Please design the trim that fills the opening at each end of a pool cleaner's shell, above the roller. Both ends are alike, so we need 40,000 a year.

Work from the machine's centre: x across, y toward the end, z up from the pool floor, in mm. The opening is 204 wide at z 158, with 9 mm corners, and widens by 33° a side down to z 131, where it is open. The trim continues the shell's surface, which bows at about 380 radius in plan and lies at y 194 at z 131 and y 193 at z 158 on the centre line.

Behind it the chassis deck comes to 6 mm from that surface. Two bosses on the deck, 8.8 across, end at (±50, 173, 143) and can hold it. They are bored for 3.9 mm thread-forming screws, which are driven from above before the shell comes down over the trim.

It carries nothing but knocks from pool walls. It sees sun and chlorinated water, and should look like a separate panel.

Only the surface and the two bosses are given, so the trim is a thin skin with two feet. The skin is 3 mm of ASA, which stands the sun.

To read as its own panel it has a recess 2.6 mm deep across its face. Recess and wall together take 5.6 mm, which just clears the deck behind.

Two tabs, 14 mm wide and 2.2 mm thick, run inward at z 143 and lie on the bosses. Each is forked, with a 4.4 mm slot that opens inward. The shell comes down later and hides the screws, so the trim can't be set against it. Instead it is pushed in until its slots meet the 3.9 mm screws, which are then tightened. As drawn, its face then lies 0.25 mm behind the shell's, and its back still clears the deck by 0.15 mm.

The trim's outline leaves a gap to the shell of 0.3 mm at the middle of its top edge, and of up to 0.5 mm at its ends. An outline 0.3 mm larger all round would have no gap at the middle and under 0.2 mm at the ends, so the scatter of two mouldings could keep the shell from coming right down.

Injection moulding suits the bowed face. Tabs and slots open straight from the two halves of the mould, so it needs no slides.

CAD program (CadQuery, mm):

```python
"""End trim, drawn at the front end: the brief's y is -y here."""

import math
import cadquery as cq

WALL = 3.0
FINE_DRAFT = 0.6
CLEAR_D = 4.4
SHELL_Z = 131.0
SHELL_END = (380, [(196, 100), (192.5, 163, 250), (187.5, 194)])  # plan radius, profile
TRIM_EDGE, TRIM_FLANK = (102, 158, 9), 33.0  # top corner; lean of its ends in degrees
TRIM_RECESS, TRIM_SINK = [(116, 116), (96, 151.5, 5)], 2.6
TRIM_SCREWS, TRIM_TAB_Y, TRIM_TAB_Z = [(x, -173) for x in (-50, 50)], 185.9, 143.0


def slope(degrees):
    return math.tan(math.radians(degrees))


def mirrored(half):
    """A whole outline from its right half."""
    return [*half, *((-c[0], *c[1:]) for c in reversed(half))]


def rectangle(u0, u1, v0, v1):
    return [(u0, v0), (u1, v0), (u1, v1), (u0, v1)]


def sketch(corners, plane, inset=0.0):
    """A convex, counterclockwise outline, set in by inset; its first corner is sharp."""
    points = [cq.Vector(c[0], c[1]) for c in corners]
    ways = [(b - a).normalized() for a, b in zip(points, points[1:] + points[:1])]
    outline = plane
    for k, corner in enumerate(corners):
        before, after = ways[k - 1], ways[k]
        turn = before.getAngle(after)
        point = points[k] + cq.Vector(0, 0, 1).cross(before + after) * (inset / (1 + math.cos(turn)))
        leg = (corner[2] - inset) * math.tan(turn / 2) if len(corner) > 2 else 0
        start, end = point - before * leg, point + after * leg
        outline = outline.lineTo(start.x, start.y) if k else outline.moveTo(start.x, start.y)
        if leg:
            outline = outline.tangentArcPoint((end.x, end.y), relative=False)
    return outline.close()


def prism(corners, start, end, draft, inset=0.0):
    """An (x, z) outline drawn along -y from start to end; it narrows toward end by draft."""
    first = sketch(corners, cq.Workplane("XZ", origin=(0, -start, 0)), inset)
    last = sketch(corners, cq.Workplane("XZ", origin=(0, -end, 0)), inset + abs(end - start) * slope(draft))
    return cq.Workplane(obj=cq.Solid.makeLoft([first.val(), last.val()], True))


def hull(inset=0.0):
    """The bowed front end of the shell."""
    radius, profile = SHELL_END
    centre = profile[0][0] - radius
    corners = [(centre + 50, 100), *profile, (centre + 50, profile[-1][1])]
    return (
        sketch(corners, cq.Workplane("YZ"), inset)
        .revolve(160, (centre, 0), (centre, 1))
        .rotate((0, centre, 0), (0, centre, 1), -80)
        .rotate((0, 0, 0), (0, 0, 1), 180)
    )


def trim_edge(bottom):
    x, z, radius = TRIM_EDGE
    return mirrored([(x + (z - bottom) * slope(TRIM_FLANK), bottom), (x, z, radius)])


def trim_form(inset=0.0):
    """The front end with its recess."""
    recess = prism(mirrored(TRIM_RECESS), 150, 220, -4, 2.5 - inset)
    return hull(inset).cut(recess.cut(hull(TRIM_SINK + inset)))


def trim_outline():
    """With its draft, it clears the shell's opening by 0.3 to 0.5 mm at the face."""
    return prism(trim_edge(SHELL_Z - 0.3), 230, 150, FINE_DRAFT, -0.1)


trim = trim_form().intersect(trim_outline()).cut(trim_form(WALL))
for x, y in TRIM_SCREWS:  # forked tabs
    tab = prism(rectangle(x - 7, x + 7, TRIM_TAB_Z, TRIM_TAB_Z + 2.2), -y - 5, TRIM_TAB_Y, -FINE_DRAFT, 0.08)
    slot = (
        cq.Workplane("XY")
        .box(CLEAR_D, CLEAR_D / 2 + 10, 5, centered=(True, False, False))
        .edges("|Z")
        .fillet(2)
        .translate((x, y - CLEAR_D / 2, TRIM_TAB_Z - 1))
    )
    trim = trim.union(tab).cut(slot)

result = trim
```
